This node ties the left boom to the wing and receives the removable outer panel. Ten a year, outdoors.

Datum: leading edge on the wing's flat underside, at the boom. x outboard, y aft along the chord, z up; mm.

- Wing section: chord 325, from x −28 to the outer panel at x 28, which rises 1.8°.
- Boom tube Ø22, rising aft at 2.5° to the chord, axis 3.5 below the datum; pushed in from behind.
- Box spar 15 × 25 × 1.5 (y 108, z 4 to 29) and torque tube Ø25 × 1 (y 57, z 16), both ending at x −13.
- Panel joiner, 11.8 thick, z 13.2 to 27.4 (down to 5.6 beyond x 14, and up to only 17.4 beyond x 24), sliding in to x −93; M4 bolt at x 9.
- Panel dowel Ø6 at y 219, z 12; servo socket 16 × 8 at y 148, z 15.
- Leads enter from the centre wing at y 132 to 160, z 11 to 19.
- Motor leads leave fore and aft above the tube; a fairing begins at y −45, its collar for the leads (22.4 × 11.4) reaching 4 into the saddle; a cover for the leads, 13 wide, begins at 325 and laps the saddle by 5.
- Hinge pins Ø3 of flap and aileron, at y 240, z 5, reach 1 into the saddle's two ends.

Loads: rotors lift 62 N each at y −350 and 650; the panel bends the joint with 43 N m.

Two tubes, a spar and a sliding joiner cross in one hollow body, so I print it in PA12; cutting it from solid would need several pieces.

The boom tube passes where the spar and torque tube would run, so both stop beside it and the saddle carries them. A spigot is bonded 35 mm into the torque tube, and a tongue into the spar. The joiner slides on that tongue in a slot 12.2 wide, with 0.4 play; the M4 bolt draws it up to the roof.

The rear rotor bends the boom with 62 N × 320 mm = 20 N m at the saddle's end. Three glued seats, 30, 48 and 40 long and spread over 375, take this as a couple. Between them the body is hollow with 1.6 walls. The bore is 22.3, leaving 0.15 for glue all round. Glue goes in through a 4 mm hole under each seat, and two more holes drain the hollow. The joiner's slot cuts through the top of the middle sleeve, with only 0.7 between tube and joiner, so glue that hardens there blocks the joiner. The middle seat therefore ends 11 ahead of the slot, at a gap 6 long all round the tube: the tube goes in dry, surplus glue drops through the gap into the hollow, and the sleeve behind it stays unglued. The dowel's hole has a conical mouth, because the panel is fitted by hand in the field.

The part in CadQuery (millimetres):

```python
"""Boom saddle left."""

import math
import cadquery as cq

BOOM_X, BOOM_Z = 605, 321
WING_Y, WING_Z, CHORD = -25, 324.5, 325
INCIDENCE, DIHEDRAL = 2.5, 1.8
SADDLE_HALF = 28
PRINT_WALL = 1.2
SADDLE_WALL = 1.6
END_WALL = 2
BOND = 0.15
RIM_BOND = 0.1
SLIDE_PLAY = 0.4  # where the joiner slides by hand into its sintered slot
BOOM = [
    (-492, 3, 317, 320, 323, 0, 9, 2, 2),
    (-478, 10, 312, 320, 329, 0, 9, 2, 2.2),
    (-450, 18, 307, 321, 337, 0, 9, 2.2, 2.6),
    (-420, 23, 305, 321, 343, 0, 9, 2.5, 3),
    (-385, 25, 305, 322, 348, 0, 9, 2.6, 3.4),
    (-330, 25, 305, 326, 352, 0, 9, 2.7, 3.2),
    (-250, 25, 305, 329, 354, 0, 9, 2.8, 3),
    (-70, 24, 305, 329, 354, 0, 9, 2.8, 3),
    (70, 24, 305, 327, 356, 0, 9, 2.8, 3),
    (200, 20, 305, 323, 346, 0, 9, 2.4, 2.6),
    (270, 16, 305, 321, 341, 0, 9, 2.4, 2.1),
    (305, 14, 307, 321, 339, 0, 9, 2.4, 2),
]
SADDLE_FRONT_Y, SADDLE_REAR_Y = -70, BOOM[-1][0]
NOSE_HEIGHT, CAMBER, FLAT_FROM, EDGE = 0.03, 0.21, 0.3, 1.2


def wing_foil(u, chord, upper):
    """Height over the flat underside at the share u of the chord."""
    if upper:
        return chord * (1 - u) * (NOSE_HEIGHT + CAMBER * math.sqrt(u)) + EDGE * u
    return chord * NOSE_HEIGHT * max(0, 1 - math.sqrt(u / FLAT_FROM)) ** 3


WING = cq.Location((0, WING_Y, WING_Z), (1, 0, 0), -INCIDENCE)
OUTER = WING * cq.Location((SADDLE_HALF, 0, 0), (0, 1, 0), -DIHEDRAL)
HINGE_Y, HINGE_Z = 240, 5
SPAR_Y = 108
SPAR_Z = 4
SPAR_W = 15
SPAR_WALL = 1.5
CENTRE_SPAR_H = 25
SPAR_END_X = BOOM_X - 13
TORQUE_D, TORQUE_WALL, TORQUE_Y, TORQUE_Z, TORQUE_SPIGOT = 25, 1, 57, 16, 35
JOINER_PLAY = 0.1
JOINER_IN = 80
JOINER_BOLT_X = BOOM_X + 9
JOINER_SEAT_Z = 30
JOINER_T = SPAR_W - 2 * (SPAR_WALL + JOINER_PLAY)
JOINER_LOW, JOINER_HIGH = SPAR_Z + SPAR_WALL + JOINER_PLAY, SPAR_Z + CENTRE_SPAR_H - SPAR_WALL - JOINER_PLAY
JOINER_STEP_Z = 13.2
WEB_AHEAD = 18
WING_DOWEL_D = 6
WING_DOWEL_Z = 12
WING_DOWEL_OUT = 13
LEAD_IN = 1.5
WING_DOWEL_Y = HINGE_Y - WEB_AHEAD - WING_DOWEL_D / 2 - RIM_BOND
HINGE_PIN_D = 3
WING_PLUG_Y, WING_PLUG_W, WING_PLUG_H, WING_PLUG_L, LANE_Z = 148, 16, 8, 10, 15
TUBE_D = 22
TUBE_SEAT = TUBE_D + 2 * BOND
MIDDLE_SLEEVE, GLUE_GAP = (18, 94), (66, 72)  # behind the gap the sleeve stays dry, because the joiner's slot opens its top
SADDLE_SEATS = [(SADDLE_FRONT_Y, -40), (MIDDLE_SLEEVE[0], GLUE_GAP[0]), (265, SADDLE_REAR_Y)]
DRAIN_D = 4
DUCT_W, DUCT_TOP, DUCT_WALL, DUCT_LAP, PORT_W, PORT_H, PORT_Z = 11, BOOM_Z + 15.2, 1, 5, 20, 9, 341
SLEEVE_D = 26


def block(x0, x1, y0, y1, z0, z1):
    return cq.Solid.makeBox(x1 - x0, y1 - y0, z1 - z0, cq.Vector(x0, y0, z0))


def rod(d, start, end):
    way = cq.Vector(end) - cq.Vector(start)
    return cq.Solid.makeCylinder(d / 2, way.Length, cq.Vector(start), way)


def cone(d0, d1, start, end):
    way = cq.Vector(end) - cq.Vector(start)
    return cq.Solid.makeCone(d0 / 2, d1 / 2, way.Length, cq.Vector(start), way)


def eased(rows, y):
    """The row at y, on curves that pass through the given rows and never overshoot them."""
    rates = [[(v - u) / (b[0] - a[0]) for u, v in zip(a, b)] for a, b in zip(rows, rows[1:])]
    slopes = [rates[0], *([2 * p * q / (p + q) if p * q > 0 else 0 for p, q in zip(a, b)] for a, b in zip(rates, rates[1:])), rates[-1]]
    if not rows[0][0] < y < rows[-1][0]:
        end = -(y > rows[0][0])
        return [v + rate * (y - rows[end][0]) for v, rate in zip(rows[end], rates[end])]
    k = sum(r[0] <= y for r in rows) - 1
    h = rows[k + 1][0] - rows[k][0]
    t = (y - rows[k][0]) / h
    return [(1 + 2 * t) * (1 - t) ** 2 * a + t * (1 - t) ** 2 * h * p + t * t * (3 - 2 * t) * b + t * t * (t - 1) * h * q
            for a, b, p, q in zip(rows[k], rows[k + 1], slopes[k], slopes[k + 1])]


def arch_points(rows, y, upper, count):
    """Evenly spaced points over the upper or lower half of a body's section, from +x to -x."""
    _, half, belly, mid, shoulder, ridge, spread, above, below = eased(rows, y)
    high, power, ridge = (shoulder - mid, above, ridge) if upper else (belly - mid, below, 0)
    fine = []
    for k in range(241):
        c, s = math.cos(k * math.pi / 240), math.sin(k * math.pi / 240)
        r = (abs(c) ** power + abs(s) ** power) ** (-1 / power)
        x = half * r * c
        fine.append((x, y, mid + r * s * (high + ridge * math.exp(-(x / spread) ** 2))))
    run = [0]
    for a, b in zip(fine, fine[1:]):
        run.append(run[-1] + math.dist(a, b))
    between = []
    for k in range(1, count):
        s = run[-1] * k / count
        i = sum(length <= s for length in run) - 1
        share = (s - run[i]) / (run[i + 1] - run[i])
        between.append([a + (b - a) * share for a, b in zip(fine[i], fine[i + 1])])
    return [cq.Vector(*p) for p in (fine[0], *between, fine[-1])]


def arch(rows, y, upper, inset=0.0):
    """Half a section, inset square to the body's surface."""
    count, way = 12, (1 if upper else -1)
    points = arch_points(rows, y, upper, count)
    first, last = cq.Vector(0, 0, way), cq.Vector(0, 0, -way)
    if inset:
        along = [first, *((b - a).normalized() for a, b in zip(points, points[2:])), last]
        outward = [cq.Vector(t.z, 0, -t.x) * way for t in along]
        fore, aft = arch_points(rows, y - 1, upper, count), arch_points(rows, y + 1, upper, count)
        points = [p - n * (inset * math.hypot(1, (b - a).dot(n) / 2)) for p, n, a, b in zip(points, outward, fore, aft)]
    step = (points[1] - points[0]).Length
    return cq.Edge.makeSpline(points, tangents=[first * step, last * step], parameters=list(range(count + 1)), scale=False)


def ring(rows, y, inset=0.0):
    return cq.Wire.assembleEdges([arch(rows, y, True, inset), arch(rows, y, False, inset)])


def stations(y0, y1, step=22):
    count = max(round((y1 - y0) / step), 5)
    return [y0 + (y1 - y0) * k / count for k in range(count + 1)]


def hull(rows, y0, y1, inset=0.0):
    return cq.Solid.makeLoft([ring(rows, y, inset) for y in stations(y0, y1)])


def flank(upper, end, inset=0.0):
    """Points (y, z) along the curved part of one side of the aerofoil, from its nose back."""
    way = 1 if upper else -1
    last = end / CHORD if upper else FLAT_FROM

    def at(s):
        return CHORD * s * s, wing_foil(s * s, CHORD, upper)

    points = [(inset, at(0)[1])]
    for k in range(1, 13):
        s = math.sqrt(last) * k / 12
        (y, z), (y1, z1) = at(s), at(s + 1e-7)
        length = math.hypot(y1 - y, z1 - z)
        ty, tz = (y1 - y) / length, (z1 - z) / length
        points.append((y + tz * (k < 12) * way * inset, z - ty * way * inset))
    return points


def plank(x0, x1, inset=0.0, end=CHORD):
    """A length of a panel's root section."""
    top, under = flank(True, end, inset), flank(False, end, inset)
    return (
        cq.Workplane("YZ", origin=(x0, 0, 0))
        .spline(top, parameters=list(range(13)))
        .lineTo(end, inset)
        .lineTo(*under[-1])
        .moveTo(*under[0])
        .spline(under, parameters=list(range(13)))
        .wire()
        .extrude(x1 - x0)
        .val()
    )


def pin_relief(x):
    """Room for the tip of a hinge pin in the piece next to a panel's end."""
    return rod(HINGE_PIN_D + 1.5, (x - 4, HINGE_Y, HINGE_Z), (x + 4, HINGE_Y, HINGE_Z))


def torque_rod(d, x0, x1):
    return rod(d, (x0, TORQUE_Y, TORQUE_Z), (x1, TORQUE_Y, TORQUE_Z)).moved(WING)


def along_boom(d, y0, y1):
    return rod(d, (0, y0, BOOM_Z), (0, y1, BOOM_Z))


def duct(y0, y1):
    """The way of the rear motor's leads along the top of the tube."""
    way = block(-DUCT_W / 2, DUCT_W / 2, y0, y1, BOOM_Z, DUCT_TOP)
    return cq.Workplane(obj=way).edges("|Y and >Z").fillet(2)


def duct_notch(y):
    """The front end of the cover for the leads lies here."""
    half = DUCT_W / 2 + DUCT_WALL + BOND
    return block(-half, half, y - DUCT_LAP - BOND, y + DUCT_LAP + BOND, BOOM_Z, BOOM_Z + 30)


def port(y0, y1, more=0):
    """The way of the leads from the saddle into the fairing."""
    way = block(-PORT_W / 2 - more, PORT_W / 2 + more, y0, y1, PORT_Z - PORT_H / 2 - more, PORT_Z + PORT_H / 2 + more)
    return cq.Workplane(obj=way).edges("|Y").fillet(2 + more)


def tube_lead_in(y):
    """The boom tube is pushed in from behind."""
    return cone(TUBE_SEAT + 1.2, TUBE_SEAT - 0.8, (0, y, BOOM_Z), (0, y - 1, BOOM_Z))


def drains(*places):
    return [rod(DRAIN_D, (0, y, BOOM_Z - 20), (0, y, BOOM_Z)) for y in places]


def dowel(d, x):
    return rod(d, (x, WING_DOWEL_Y, WING_DOWEL_Z), (SADDLE_HALF + 1, WING_DOWEL_Y, WING_DOWEL_Z)).moved(WING)


def plug(more, x):
    return block(x, 1, WING_PLUG_Y - WING_PLUG_W / 2 - more, WING_PLUG_Y + WING_PLUG_W / 2 + more,
                 LANE_Z - WING_PLUG_H / 2 - more, LANE_Z + WING_PLUG_H / 2 + more).moved(OUTER)


def spar(x1, w, z0, z1, x0=-SADDLE_HALF - 1):
    return block(x0, x1, SPAR_Y - w / 2, SPAR_Y + w / 2, z0, z1).moved(WING)


def make_boom_saddle_left():
    """The node between the wing panels: it ties the boom to spar and torque tube, and takes the joiner.

    Here y runs along the boom tube, and the brief's datum lies at x 0, y -25, z 324.5; from there the chord falls aft at 2.5 degrees.
    """
    spar_end = SPAR_END_X - BOOM_X
    stub = (
        cq.Workplane(obj=plank(-SADDLE_HALF, SADDLE_HALF + 2).moved(WING))
        .cut(block(0, 20, -20, CHORD + 20, -20, 80).moved(OUTER))
    )
    room = (
        cq.Workplane(obj=hull(BOOM, SADDLE_FRONT_Y + 3, SADDLE_SEATS[-1][0], SADDLE_WALL))
        .union(plank(END_WALL - SADDLE_HALF, SADDLE_HALF - 3, SADDLE_WALL, HINGE_Y + 20).moved(WING))
    )
    inside = [
        along_boom(SLEEVE_D, *SADDLE_SEATS[0]),
        along_boom(SLEEVE_D, *MIDDLE_SLEEVE),
        block(-4, 4, *MIDDLE_SLEEVE, 300, BOOM_Z),
        block(-1, 1, *MIDDLE_SLEEVE, BOOM_Z, 360),
        torque_rod(TORQUE_D + 3, -SADDLE_HALF, SADDLE_HALF),
        spar(SADDLE_HALF, SPAR_W + 2 * END_WALL, SPAR_Z - END_WALL, 45),
        dowel(WING_DOWEL_D + 2 * END_WALL, SADDLE_HALF - WING_DOWEL_OUT),
        plug(1.5, -WING_PLUG_L),
    ]
    for piece in inside:
        room = room.cut(piece)

    part = (
        cq.Workplane(obj=hull(BOOM, SADDLE_FRONT_Y, SADDLE_REAR_Y))
        .union(stub)
        .cut(room)
        .cut(spar(spar_end, SPAR_W + 2 * BOND, SPAR_Z - BOND, SPAR_Z + CENTRE_SPAR_H + BOND))
        .cut(torque_rod(TORQUE_D + 2 * BOND, -SADDLE_HALF - 1, spar_end))
    )
    # A spigot is bonded inside the torque tube, and a tongue inside the spar; the joiner slides on the tongue.
    part = (
        part
        .union(torque_rod(TORQUE_D - 2 * (TORQUE_WALL + BOND), spar_end - TORQUE_SPIGOT, spar_end + 1))
        .union(spar(spar_end + 1, JOINER_T, JOINER_LOW, JOINER_STEP_Z - SLIDE_PLAY, x0=spar_end - JOINER_IN))
        .cut(torque_rod(TORQUE_D - 10, spar_end - TORQUE_SPIGOT, 0))
        .cut(torque_rod(TORQUE_D - 3, spar_end + 5, SADDLE_HALF - 4))
        .cut(along_boom(TUBE_SEAT, SADDLE_FRONT_Y, SADDLE_REAR_Y))
    )
    # Surplus glue from the middle seat drops through this gap into the hollow, short of the joiner's slot.
    part = part.cut(along_boom(SLEEVE_D + 1, *GLUE_GAP))
    for _, y in (*SADDLE_SEATS, MIDDLE_SLEEVE):
        part = part.cut(tube_lead_in(y))
    part = (
        part
        .cut(port(SADDLE_FRONT_Y, SADDLE_FRONT_Y + 5, PRINT_WALL + BOND))
        .cut(duct(SADDLE_SEATS[-1][0] - 1, SADDLE_REAR_Y))
        .cut(duct_notch(SADDLE_REAR_Y))
    )
    # The glue is injected through a hole under each seat; the two holes between them drain the hollow.
    for drain in drains(*(sum(seat) / 2 for seat in SADDLE_SEATS), -10, 180):
        part = part.cut(drain)

    lead_in = cone(WING_DOWEL_D, WING_DOWEL_D + 4 * LEAD_IN,
                   *((SADDLE_HALF + way * LEAD_IN - 0.5, WING_DOWEL_Y, WING_DOWEL_Z) for way in (-1, 1)))
    part = (
        part
        .cut(spar(SADDLE_HALF + 1, JOINER_T + SLIDE_PLAY, JOINER_STEP_Z - SLIDE_PLAY, JOINER_HIGH))
        .cut(spar(SADDLE_HALF + 1, JOINER_T + SLIDE_PLAY, JOINER_LOW - 0.3, JOINER_HIGH, x0=spar_end + 5))
        .cut(pin_relief(-SADDLE_HALF).moved(WING))
        .cut(pin_relief(0).moved(OUTER))
        .cut(lead_in.moved(WING))
        .cut(dowel(WING_DOWEL_D + 0.3, SADDLE_HALF - WING_DOWEL_OUT - 1))
        .cut(plug(BOND, -WING_PLUG_L - 1))
    )

    bolt_plane = cq.Plane(WING * cq.Location((0, 0, JOINER_SEAT_Z + 10)))
    part = (
        part.copyWorkplane(cq.Workplane(bolt_plane))
        .pushPoints([(JOINER_BOLT_X - BOOM_X, SPAR_Y)])
        .cboreHole(4.5, 8, 10, 15)
    )
    window = (
        cq.Workplane("YZ", origin=(-SADDLE_HALF, WING_PLUG_Y, LANE_Z))
        .rect(46, 14)
        .extrude(END_WALL + 1)
        .edges("|X")
        .fillet(3)
    )
    return part.cut(window.val().moved(WING))


result = make_boom_saddle_left()
```
